- In a small screw actuator, two aluminium plates carry the bearings at either end of a gear stage. They must stand 19 mm apart and parallel.
- Four of these pieces hold that distance, each round an M4 screw that clamps the plates with about 2 kN.
- Two meshing gears turn between the plates, 39 mm over their teeth and 37 mm between axes. The nearest screws stand 24.5 mm from a gear's axis.
- Greased, closed space.
- Eight per machine, 1,600 a year.

What matters here is equal length, since a short one would tilt the plates and the bearings in them. So I turn the pieces from 6061 bar and face both ends to 19 mm.

The bore is 4.3 mm, which slips over an M4 screw and keeps the piece centred. The outside is 7 mm. That leaves 24.5 - 19.5 - 3.5 = 1.5 mm to the gear teeth at the closest screws. The ring has 24 mm² of section, so 2 kN presses it with 83 MPa, about a third of the alloy's yield. It needs no shoulder or flat.

The model, in CadQuery:

```python
"""Deck spacer."""

import cadquery as cq

FOOT_Z = 19
FOOT_T = 8
DECK_Z = 46

bore = 4.3
outside = 7
length = DECK_Z - FOOT_Z - FOOT_T

result = cq.Workplane("XY").circle(outside / 2).circle(bore / 2).extrude(length)
```
